Each outer phase of a 100 A panelboard runs along one flat bar, from the feeder lug to seven connectors. One shape should serve left and right. Places are in mm along the bar, up from the middle of the breaker stack.

- Bars lie at 56 centres, with 19.1 of air between phases, in moulded guides 36.4 wide. The guides are closed at -225 and open at the top.
- Seven moulded pins, 4 in diameter, 57.15 apart and centred on 0.
- Connectors: 10-32 screws from the front, 19.05 above each pin on the left bar and 19.05 below on the right. 9.5 is free behind the bar there.
- Moulded posts, 9.2 in diameter, pass through at ±214.
- Lug: 1/4-20 bolt at 282. The lug has a recess 5.2 wide and 2 deep at 302, and must not turn when its wire is clamped.
- A 4.2 screw holds the bar at 321.
- Current density under 2 A/mm2.
- 8,000 a year.

At 56 mm centres, 19.1 mm of air allows a bar up to 36.9 mm wide. 36 mm leaves 20 mm between bars and fits the guides. Copper 3 mm thick then carries 100 / (36 x 3) = 0.93 A/mm2. Beside the 9.5 mm post holes it carries 100 / (26.5 x 3) = 1.3 A/mm2, still under 2.

The bar is 554 mm long. It is pierced, formed and cropped from strip, which suits 8,000 a year, and its joints are tinned.

The left and right bars need their connector screws at different places. This bar is tapped at all 14, so one part serves both sides and seven threads stay empty. Each hole has a collar drawn 2 mm down from the back. With it the thread is 5 mm long, six turns of 10-32, where the flat copper would give under four.

A peg, 5 mm across and 1.5 mm high, is half-sheared up into the lug's recess and stops the lug from turning. A hole of 8.75 mm takes a clinched nut for the lug's bolt.

The model, in CadQuery:

```python
"""Outer bus bar."""

import cadquery as cq

UNF_10 = (4.83, 0.794)
CLEAR_8 = 4.5
POLE, ROWS = 19.05, 21  # 3/4 in plug-on and bolt-on branch breakers
STACK_HALF = POLE * ROWS / 2
MODULE = 3 * POLE
MODULE_YS = [k * MODULE for k in range(3, -4, -1)]
BAR_W = 36
BAR_T = 3
BAR_PITCH = 56
CLAMP_SCREW = 14
CLAMP_POST_HOLE = 9.5
BAR_FOOT = 24
BAR_HEAD = 130
HEAD_SCREW = 121
BAR_PIN_HOLE = 4.4
FOOT_SCREWS = [(-BAR_PITCH, POLE), (BAR_PITCH, -POLE)]  # left and right bar: across from the middle bar, up from each pin
BAR_COLLAR = 2
LUG_AT = 82
LUG_BODY = 22
LUG_TANG = 18
PEG_D = 5
PEG_H = 1.5
PEG_OFF = (LUG_TANG + LUG_BODY) / 2
CLINCH_HOLE = 8.75

BAR_ENDS, BAR_PEG_Y = (-STACK_HALF - BAR_FOOT, STACK_HALF + BAR_HEAD), STACK_HALF + LUG_AT + PEG_OFF

# The places of the plain holes along a bar, by diameter
bar_holes = {
    BAR_PIN_HOLE: MODULE_YS,
    CLINCH_HOLE: [STACK_HALF + LUG_AT],
    CLAMP_POST_HOLE: [-STACK_HALF - CLAMP_SCREW, STACK_HALF + CLAMP_SCREW],
    CLEAR_8: [STACK_HALF + HEAD_SCREW],
}

# The places of the connectors' screws. One outer bar serves both sides, so it is tapped for either.
bar_taps = [y + row for y in MODULE_YS for _, row in FOOT_SCREWS]

# Tinned under the lug and in a stripe under the connectors, between margins of bare copper
bar = (
    cq.Workplane("XY")
    .center(0, sum(BAR_ENDS) / 2)
    .rect(BAR_W, BAR_ENDS[1] - BAR_ENDS[0])
    .extrude(BAR_T)
)

# Collars drawn down from the underside
collars = (
    cq.Workplane("XY")
    .pushPoints([(0, y) for y in bar_taps])
    .circle((UNF_10[0] + BAR_T) / 2)
    .extrude(-BAR_COLLAR)
)
bar = bar.union(collars)

for d, ys in [*bar_holes.items(), (UNF_10[0], bar_taps)]:
    bar = (
        bar.faces(">Z")
        .workplane(origin=(0, 0, BAR_T))
        .pushPoints([(0, y) for y in ys])
        .hole(d)
    )

# A half-sheared peg keeps a lug from turning.
peg = cq.Workplane("XY").center(0, BAR_PEG_Y).circle(PEG_D / 2).extrude(PEG_H)
bar = bar.union(peg.translate((0, 0, BAR_T))).cut(peg)

result = bar
```
